- Catches leaks under the reagent containers of a laboratory cabinet; wanted: the contents of one 5 litre container.
- Datum: front left corner of the cabinet at the floor; x right, y back, z up, in mm.
- It lies on a flat base plate at z 65, which bears the weight: 720 N of full containers.
- Nine tanks, each 69 x 205 with corners of 29 radius, stand directly in it, from y 329 to 535 and x 36 to 674.
- A bottle shelf stands in it from y 30 to 280 and x 25 to 685, its top at z 90.5. Bottles slide out over the front edge.
- Separate 1.5 mm plates, x 21 to 22.5 and 687.5 to 689, are welded on to close the two ends.
- Room: x 20 to 690, y 20 to 545.
- Formalin, alcohols, xylene. 600 a year.

The bottles slide out over the front wall, so the wall must stay below the shelf at z 90.5. I make it 25 mm high, up to z 90, and gain volume by using nearly all the floor.

The part is a channel, 665 mm long and 514 mm deep, with front and rear walls folded up. Only the ends need welding, and the bends can't leak. The base plate carries the weight, so 1.5 mm sheet will do. It is stainless 304, since formalin would creep under any coating at the first scratch.

Inside are 665 x 511 x 23.5 mm, or 8.0 litres. The tanks displace 2.75 and the shelf about 0.2, which leaves 5.0. That takes 5 litres, but to the brim: on a sloping floor, or from a container filled to its own brim, it would spill. A higher wall would block the bottles, so I accept this and name it.

The part in build123d (millimetres):

```python
"""Spill well."""

from build123d import *

FORE = (0, -1, 0)
AFT = (0, 1, 0)
UP = (0, 0, 1)
CUT, KEEP = Mode.SUBTRACT, Mode.INTERSECT
W = 710
T = 1.5
PLINTH_Z = 65
WELL_X, WELL_Y, WELL_H = (21, W - 21), (26, 540), 25


def block(a, b, mode=Mode.ADD):
    """A box between two corners."""
    with Locations((Vector(a) + Vector(b)) / 2):
        Box(*(abs(q - p) for p, q in zip(a, b)), mode=mode)


a = (WELL_X[0] + T, WELL_Y[0], PLINTH_Z)
b = (WELL_X[1] - T, WELL_Y[1], PLINTH_Z)
up = UP
flanges = dict.fromkeys((FORE, AFT), WELL_H)
t = T

up, zone = Vector(up), 2 * t

def inset(sides, by):
    return (Vector(a) - sum((Vector(s) * by for s in sides if sum(s) < 0), Vector()), Vector(b) - sum((Vector(s) * by for s in sides if sum(s) > 0), Vector()))

def edge(corners, side):
    (p, q), out = corners, Vector(side)
    return [v + out * (max(p.dot(out), q.dot(out)) - v.dot(out)) for v in (p, q)]

with BuildPart() as sheet:
    flat = inset(flanges, zone)
    block(flat[0], flat[1] + up * t)
    for k, (side, high) in enumerate(flanges.items()):
        p, q = edge(flat, side)
        with BuildSketch(Plane((p + q) / 2 + up * zone, side, Vector(side).cross(up))):
            Circle(zone)
            Circle(t, mode=CUT)
            Rectangle(zone, zone, align=(Align.MIN, Align.MAX), mode=KEEP)
        extrude(amount=(q - p).length / 2, both=True)
        p, q = edge(inset(list(flanges)[:k], t + 0.2), side)
        block(p + up * zone, q + up * high - Vector(side) * t)

result = sheet.part
```
